The ankle of a powered leg turns on this shaft, which also carries the drive torque from a chain wheel to the foot.

Measure along the axis from the inner bearing's outside face:
- 0 to 12 mm: ball bearing 17 × 40 × 12
- 12.5 to 36.3 mm: chain wheel hub, with an 18.98 mm hexagon bore, pressed on
- 36.3 to 66.1 mm: foot bracket, with a 19.04 mm hexagon bore, slid on
- 66.8 to 73.8 mm: ball bearing 17 × 30 × 7

A magnet holder, 11.9 mm in diameter and 5.7 mm long, is bonded into the outer end; its far face must stand at 76.3 mm.

Peak torque is 120 N m. The chain pulls 3.2 kN at 17.3 mm, and the wearer adds 1130 N at 51.2 mm. It works greased and indoors. Mass matters. Build quantity: 5 a year.

Both hubs have hexagon bores, so I start from hexagon bar of 42CrMo4 and turn only the ends. The 19 mm flats and the 17 mm journals are ground, the first for the press fit and the second for the bearings.

A 14 mm bore takes out mass where the steel does least. The remaining section, counted as a 19 mm tube, has a torsion modulus of 950 mm³, so 120 N m gives 126 MPa. The inner journal is a tube with 1.5 mm of wall. It takes about 3.0 kN at 6 mm from its shoulder: 18 N m on 260 mm³, or 69 MPa.

The bore stops before the outer journal, which leaves a solid floor behind the magnet holder's seat, 12 mm wide and 3 mm deep. The hexagon ends 0.1 mm short of the outer bearing, so the two bearings are not forced against each other. Its corners are turned away at both ends; at the smaller bearing they would otherwise reach past the inner ring and could rub on a seal or shield.

The model, in build123d:

```python
"""Ankle shaft, on the z axis. The inner bearing's outside face lies at z = -56.8, and z rises toward the outer end."""

import math
from types import SimpleNamespace
from build123d import *

def polar(r, degrees, at=(0, 0)):
    return (at[0] + r * math.cos(math.radians(degrees)), at[1] + r * math.sin(math.radians(degrees)))


def pitch_radius(chain, teeth):
    return chain.pitch / 2 / math.sin(math.pi / teeth)


def centres(r1, r2, round1, round2, length):
    """Centre distance at which a loop of that length is taut on two wheels with these radii and circumferences."""
    c = length / 4
    for _ in range(40):
        a = math.asin((r1 - r2) / c)
        c += (length - 2 * c * math.cos(a) - round1 * (0.5 + a / math.pi) - round2 * (0.5 - a / math.pi)) / 2
    return c


def chain_centres(chain, teeth):
    return centres(pitch_radius(chain, teeth), pitch_radius(chain, chain.pinion), teeth * chain.pitch, chain.pinion * chain.pitch, chain.links * chain.pitch)


SHANK = 410
KNEE_BEND, KNEE_RANGE = 78, (-5, 115)
ANKLE_BEND, ANKLE_RANGE = 36, (-45, 36)  # toes up is positive
TROUGH_Z = -58
FLOOR = 1.8
SHELVES = [(5, 5.3), (8, 3.2), (10.5, FLOOR)]  # the shell's floor follows its rounded edge: so far in from the outline it is so thick
DECK = 7.5  # thickness of ribs and bosses
LUG = 3.5
DRUM_RADIUS, DRUM_ROOM, NOSE_RADIUS = 43, 41, 20.5
ROOM_CORNER = 4.4
SCREW_BOSS = 4.4
LEAD_IN = 0.4
FINAL_CHAIN = SimpleNamespace(pitch=6.35, bush=3.3, between=3.18, plate=1, height=5.9, waist=4.3, rows=(-11.1, -3.7, 3.7, 11.1), tooth=2.9, pinion=9, links=48, z=-39.5)  # 25H-4, the heavy series of ANSI 25
FIRST_CHAIN = SimpleNamespace(pitch=4.7625, bush=2.48, between=3.18, plate=0.72, height=4.3, waist=3.2, rows=(0,), tooth=2, pinion=7, links=62, z=-17.8)  # 15H, the heavy series of size 15
OUTPUT_TEETH, KNEE_TEETH, ANKLE_TEETH = 37, 50, 56
BELT_LENGTH = 289
BELT_RATIO, BELT_CORD = 6.08, 0.8  # the ratio holds at the belt's cords, which run so far outside the pulleys
LARGE_PULLEY = 77.4
SMALL_PULLEY = round((LARGE_PULLEY + 2 * BELT_CORD) / BELT_RATIO - 2 * BELT_CORD, 1)
FINAL_CENTRES = chain_centres(FINAL_CHAIN, OUTPUT_TEETH)
BELT_CENTRES = centres(LARGE_PULLEY / 2, SMALL_PULLEY / 2, math.pi * LARGE_PULLEY, math.pi * SMALL_PULLEY, BELT_LENGTH)
JOINT_BEARING = (17, 30, 7)  # 6903 in the cheek
JOINT_HEX = 19
DRUM_BEARING_Z = TROUGH_Z + 1.2
LARGE_ECCENTRIC = SimpleNamespace(bearing=(10, 26, 8), throw=2, seat=33, depth=8, screws=19.5, flange=46, boss=19)  # 6000
PINION_ECCENTRIC = SimpleNamespace(bearing=(10, 14, 10), throw=LARGE_ECCENTRIC.throw, seat=25, depth=DECK, screws=16, flange=39, boss=15.5)  # needle bearing HK1010: 1.8 kN at push-off, C0 5.3 kN
SMALL_ECCENTRIC = SimpleNamespace(bearing=(7, 19, 6), throw=3, seat=28, depth=6, screws=17, flange=41, boss=16.5)  # 607
NEW_CHAIN = 50  # with new chains the cups stand so far before the middle of their slots; the rest takes up 1.5% of wear in both chains
MOTOR_THROW = 4
FRONT_PIVOT, REAR_PIVOT = (229, -40), (177, 54)  # on the ankle unit
LINK, LINK_ANGLE = 17, 67
FRONT_TOP, REAR_TOP = polar(LINK, LINK_ANGLE, FRONT_PIVOT), polar(LINK, LINK_ANGLE, REAR_PIVOT)  # on the knee unit
SPRING_AT = (190, 31)
SPRING_SEAT = 10


def cup_seat(shaft, size, stage, side):
    """Where the cup stands whose bearing holds this shaft, which it moves along the stage's direction."""
    throw = stage + side * (90 + NEW_CHAIN)
    centre = polar(-size.throw, throw, shaft)
    return SimpleNamespace(at=centre, size=size, stage=stage, turn=throw + 90, screws=[polar(size.screws, stage + a, centre) for a in (90, -90)])


def drive_line(joint, teeth, final, first, belt, throw):
    """The four axes of a drive from the directions of its three stages, and the centre of its motor's collar."""
    sprocket = polar(FINAL_CENTRES, final, joint)
    pulley = polar(chain_centres(FIRST_CHAIN, teeth), first, sprocket)
    motor = polar(BELT_CENTRES, belt, pulley)
    return SimpleNamespace(joint=joint, teeth=teeth, final=final, first=first, belt=belt, throw=throw, sprocket=sprocket, pulley=pulley, motor=motor, collar=polar(MOTOR_THROW, throw + 180, motor),
                           seats={outer: [cup_seat(sprocket, size, final, -1), cup_seat(pulley, SMALL_ECCENTRIC, first, 1)] for outer, size in ((True, LARGE_ECCENTRIC), (False, PINION_ECCENTRIC))})


def inside(by, *circles):
    return [(x, y, r - by) for x, y, r in circles]


A = drive_line((0, 0), ANKLE_TEETH, final=1, first=9, belt=-22.7, throw=82)
A.bearing = (17, 40, 12)  # 6203 in the drum: 3 kN at push-off, C0 4.75 kN
A.turn, A.swing = ANKLE_BEND - 90, [a - 90 for a in ANKLE_RANGE]  # of the foot against the shank
A.screws = [(39, -36.2), (38, 38), (163.5, 55), (197.3, 8.8), (211.5, -40)]
A.fork = 10  # inner face of the cheek
A.lock, A.lock_wall = -22, 6.5  # the mount's set screw
A.pegs = [(7, 22), (9, -21), (168, -32), A.screws[3]]
A.bulge, A.shin, A.calf, A.ring, A.brow = (*A.sprocket, 49.5), (143, -137, -100), (133.7, 12.9, 50), (*A.collar, 25), (186, -4, 21)
A.waists = [(26, 66, -25), (27, -64, -25)]
A.drum = [A.waists[0], (*A.joint, DRUM_RADIUS), A.waists[1]]
A.end = [(31, 34.7, 6.5), (31, -32.6, 6.5)]
A.head = [A.ring, (*A.screws[4], 4.6), (*polar(24.5, A.lock, A.collar), 4.5), A.ring, A.brow, (*SPRING_AT, -SPRING_SEAT), (183.5, 44, 3), (*REAR_PIVOT, -7.2), (*A.screws[2], 6)]
A.ears = [A.ring, (*FRONT_PIVOT, 7), (232, -23, -10), A.ring, A.brow, (199, 24, -8), (*REAR_PIVOT, 8)]
A.front, A.back = [A.bulge, A.shin], [A.calf, A.bulge]
A.head_flare = [(150, -77.5, -40), (215, -75, 20), (250, 0, 30), (215, 85, 20), (150, 104, -40.5)]  # the rounded edges run out toward the ears
A.cheek_flare = [(52, 68, -20), (10, 70, 18), (10, -70, 18), (54, -66, -20)]  # and toward the cheek
A.cheek = [(*A.joint, NOSE_RADIUS), (34, -30, 6), (42, 0, 6), (34, 31, 6)]
A.outer_room = [*inside(2, A.bulge, A.shin), (169.3, -33.3, ROOM_CORNER), (*A.collar, -24.6), (185.5, 11.5, 6.6), (*SPRING_AT, -12.2), (175.2, 39.6, ROOM_CORNER), (*A.screws[2], -LUG), (155.5, 55, ROOM_CORNER), *inside(2, A.calf, A.bulge),
                (46.5, 38.6, ROOM_CORNER), (*A.screws[1], -LUG), (31, 34, ROOM_CORNER), (31, -32.5, ROOM_CORNER), (*A.screws[0], -LUG), (47.5, -36.6, ROOM_CORNER)]
A.inner_room = [(*A.joint, DRUM_ROOM), (*A.screws[0], -SCREW_BOSS), (49, -37, ROOM_CORNER), *inside(2, A.bulge, A.shin), *inside(2, A.ring), (*A.screws[3], -3.9), (*SPRING_AT, -11.4), (172, 39, 6.8), (*A.screws[2], -SCREW_BOSS),
                (154.5, 55, ROOM_CORNER), *inside(2, A.calf, A.bulge), (48, 39, ROOM_CORNER), (*A.screws[1], -SCREW_BOSS)]
A.cheek_pegs = A.pegs[:2]
A.wells = {True: [], False: []}
A.floors = {True: [[*inside(by, A.bulge, A.shin), (162.5, by - 32, 5.5), (*A.collar, -26.2), (184.5, 11.5, 5.3), (*SPRING_AT, -13.8), (169, 36.5, 5.5), *inside(by, A.calf, A.bulge), (33.5, 25, 5.3), (33.5, -23, 5.3)]
                   for by, _ in SHELVES],
            False: [[*inside(by, (77, 1.9, 49.5), A.shin), (*A.collar, 18), (*A.screws[3], -6), (*SPRING_AT, -13.5), (169, 37, 6), *inside(by, A.calf)] for by, _ in SHELVES]}
A.key_holes = []
A.cover = (43, 0)  # the drum cover reaches this far, in this direction
A.pivots, A.board = [FRONT_PIVOT, REAR_PIVOT], 0
A.body, A.plan = ({outer: A.front + head + A.back + (A.end if outer else A.drum) for outer in (True, False)} for head in (A.head, A.ears))
A.dome = {outer: [A.bulge] + A.head_flare + [A.calf] + (A.cheek_flare if outer else [A.bulge] + A.drum) for outer in (True, False)}
K = drive_line((SHANK, 0), KNEE_TEETH, final=195.5, first=152.5, belt=139.6, throw=207)
K.bearing = (17, 35, 10)  # 6003 in the drum: 2.3 kN on a stair, C0 3.25 kN
K.turn, K.swing = KNEE_BEND - 90, [a - 90 for a in KNEE_RANGE]  # of the thigh against the shank
K.screws = [(357.7, 20.4), (380, -45.7), (247.5, -28.5), (212, 33), (256, 68)]
K.fork = 22
K.lock, K.lock_wall = 33, 6.8
K.pegs = [(364, 21.7), (401, -34), (281, 53.5), K.screws[2]]
K.bulge, K.shin, K.calf, K.ring = (*K.sprocket, 45), (254, -97, -63), (*K.pulley, 46.5), (*K.collar, 24.7)
K.waists = [(414, -145, -100), (353, 66, -41)]
K.drum = [K.waists[0], (*K.joint, DRUM_RADIUS), K.waists[1]]
K.end = [K.waists[0], (392, -38, 9), (*K.pegs[0], 4.6), K.waists[1]]
K.head = [K.ring, (203, 39, 4), (*SPRING_AT, -SPRING_SEAT), (201, 21, 3.5), (214, 11, -7), K.calf, (*FRONT_TOP, -7.2), (*K.screws[2], 4.7)]
K.ears = [K.ring, (*REAR_TOP, 6.5), (191, 52, -8), (201, 21, 3.5), (214, 11, -7), (*FRONT_TOP, 7), (*K.screws[2], 4.7)]
K.front, K.back = [K.shin, K.bulge], [K.calf]
K.head_flare = [(285, 105, -40), (210, 100, 20), (160, 50, 30), (225, -75, 20), (272, -60, -22)]
K.cheek_flare = [(359, -82, -20), (410, -70, 20), (380, 60, 20), (334, 51.5, -18)]
K.cheek = [(*K.joint, NOSE_RADIUS), (362, 21.5, 4.8), (*K.sprocket, -39), (396, -39.5, 5)]
K.outer_room = [*inside(2, K.bulge, K.waists[0]), (371.5, -47, ROOM_CORNER), (*K.screws[1], -LUG), (392, -38, 6.5), (365, 15, ROOM_CORNER), (*K.screws[0], -LUG), *inside(2, K.waists[1], K.calf), (262.3, 61.5, 5.5), (*K.collar, -24.6), (*K.screws[3], -LUG),
                (205.7, 24.5, ROOM_CORNER), (214, 11, -9.2), *inside(2.5, K.calf), (*K.screws[2], -5.5), (258, -27.5, ROOM_CORNER), *inside(2, K.shin)]
K.inner_room = [(*K.joint, DRUM_ROOM), (*K.screws[0], -SCREW_BOSS), *inside(2, K.waists[1], K.calf), (264, 61.8, ROOM_CORNER), (*K.screws[4], -SCREW_BOSS), *inside(2, K.ring), (*K.screws[3], -SCREW_BOSS),
                (218, 23.8, ROOM_CORNER), (214, 11, -9), *inside(2, K.calf), (*K.screws[2], -5.5), (258, -27.5, ROOM_CORNER), *inside(2, K.shin, K.bulge), (*K.screws[1], -SCREW_BOSS)]
K.cheek_pegs = K.pegs[:2]
K.wells = {True: [(206, 40, 8)], False: [(206.5, 25.2, 11), (206, 40, 8)]}  # drilled for lightness
K.floors = {True: [[*inside(by, K.bulge), (367, -44, 5.3), (*K.screws[1], -5.2), (390.3, -36, 5.3), (366.5, 7, 5.3), *inside(by, K.cheek_flare[-1], K.calf), (260, 52, 5.5), (*K.collar, -26.2), (224, 24, 5.3), *inside(SHELVES[-1][0], K.calf),
                    *inside(by, K.shin)] for by, _ in SHELVES],
            False: [[*inside(by, (337, -19, 45), K.waists[1], K.calf), (*K.screws[4], -6.5), *inside(4, K.ring), *inside(by, K.calf, K.shin)] for by, _ in SHELVES]}
K.key_holes = [0, KNEE_BEND]  # standing and sitting, a ball-end 4 mm key reaches the pyramid's inner screw through drum, sprocket and cover
K.cover = (48, 200)
K.pivots, K.board = [FRONT_TOP, REAR_TOP], 213
K.body, K.plan = ({outer: K.front + (K.end if outer else K.drum) + K.back + head for outer in (True, False)} for head in (K.head, K.ears))
K.dome = {outer: [K.bulge] + (K.cheek_flare if outer else K.drum) + K.back + K.head_flare for outer in (True, False)}
JOURNAL_FIT = {7: 0.008, 10: 0.008, 17: 0.01}  # m5, by the bearing's bore
CUT = Mode.SUBTRACT


def slab(sketch, z0, z1, mode=Mode.ADD):
    """The sketch extruded from level z0 to level z1."""
    return extrude(Pos(0, 0, z0) * sketch, z1 - z0, dir=(0, 0, 1), mode=mode)


def rounds(places, d, z0, z1, mode=Mode.ADD):
    with Locations(*[(x, y, (z0 + z1) / 2) for x, y in places]):
        Cylinder(d / 2, abs(z1 - z0), mode=mode)


def section(points):
    with BuildSketch(mode=Mode.PRIVATE) as sketch:
        with BuildLine():
            Polyline(*points, close=True)
        make_face()
    return sketch.sketch


def turned(profile, at=(0, 0), mode=Mode.ADD):
    """A profile of (radius, z) revolved about the z axis through at."""
    revolve(Pos(*at) * (Plane.XZ * section(profile)), Axis((*at, 0), (0, 0, 1)), mode=mode)


def hexagon(across):
    with BuildSketch(mode=Mode.PRIVATE) as sketch:
        RegularPolygon(across / 2, 6, major_radius=False)
    return sketch.sketch


END_PLAY, SHAFT_BORE, SHAFT_END = 0.1, 14, 2
HOLDER_SEAT = (12, 3)


def journal(bearing, end, shoulder):
    """From the chamfered end of a shaft to the shoulder behind its bearing."""
    r = (bearing[0] + JOURNAL_FIT[bearing[0]]) / 2
    return [(r - LEAD_IN, end), (r, end + math.copysign(LEAD_IN, shoulder - end)), (r, shoulder)]


def shaft_top(unit):
    return unit.fork + JOINT_BEARING[2] - 0.2


def joint_shaft_profile(unit):
    low, high, corner = DRUM_BEARING_Z + unit.bearing[2], unit.fork - END_PLAY, JOINT_HEX / math.sqrt(3) + 0.5
    return [*journal(unit.bearing, DRUM_BEARING_Z + 0.2, low), (JOINT_HEX / 2 - 0.1, low), (corner, low + 2), (corner, high - 2), (JOINT_HEX / 2 - 0.1, high), *journal(JOINT_BEARING, shaft_top(unit), high)[::-1]]


def chain_pins(chain, teeth, phase):
    """The pins round the large wheel at the origin and the pinion on the x axis, and the angle of a seat of the pinion; the wheel has a seat at phase."""
    r1, r2, c = pitch_radius(chain, teeth), pitch_radius(chain, chain.pinion), chain_centres(chain, teeth)
    a = math.degrees(math.asin((r1 - r2) / c))
    run, wrap = c * math.cos(math.radians(a)) / chain.pitch, chain.pinion * (0.5 - a / 180)
    first, pins = (90 - a - phase) * teeth / 360 % 1, []
    for s in (first + k for k in range(chain.links)):
        if s < run:
            pins.append(polar(s * chain.pitch, -a, polar(r1, 90 - a)))
        elif s < run + wrap:
            pins.append(polar(r2, 90 - a - (s - run) * 360 / chain.pinion, (c, 0)))
        elif s < 2 * run + wrap:
            pins.append(polar((run + wrap - s) * chain.pitch, a, polar(r2, a - 90, (c, 0))))
        else:
            pins.append(polar(r1, a - 90 - (s - 2 * run - wrap) * 360 / teeth))
    return pins, 90 - a - (first - run) * 360 / chain.pinion


for unit in (A, K):  # each wheel stands in mesh with its chain
    unit.final_pins, angle = chain_pins(FINAL_CHAIN, OUTPUT_TEETH, unit.turn - unit.final)
    unit.sprocket_turn = unit.final + angle
    unit.first_pins, angle = chain_pins(FIRST_CHAIN, unit.teeth, unit.sprocket_turn - unit.first)
    unit.pulley_turn = unit.first + angle
unit = A

profile, top = joint_shaft_profile(unit), shaft_top(unit)
with BuildPart() as shaft:
    turned([(0, profile[0][1]), *profile, (0, top)])
    slab(hexagon(JOINT_HEX), TROUGH_Z, top, Mode.INTERSECT)
    rounds([(0, 0)], SHAFT_BORE, TROUGH_Z, unit.fork - SHAFT_END, CUT)
    rounds([(0, 0)], HOLDER_SEAT[0], top - HOLDER_SEAT[1], top, CUT)

result = shaft.part
```
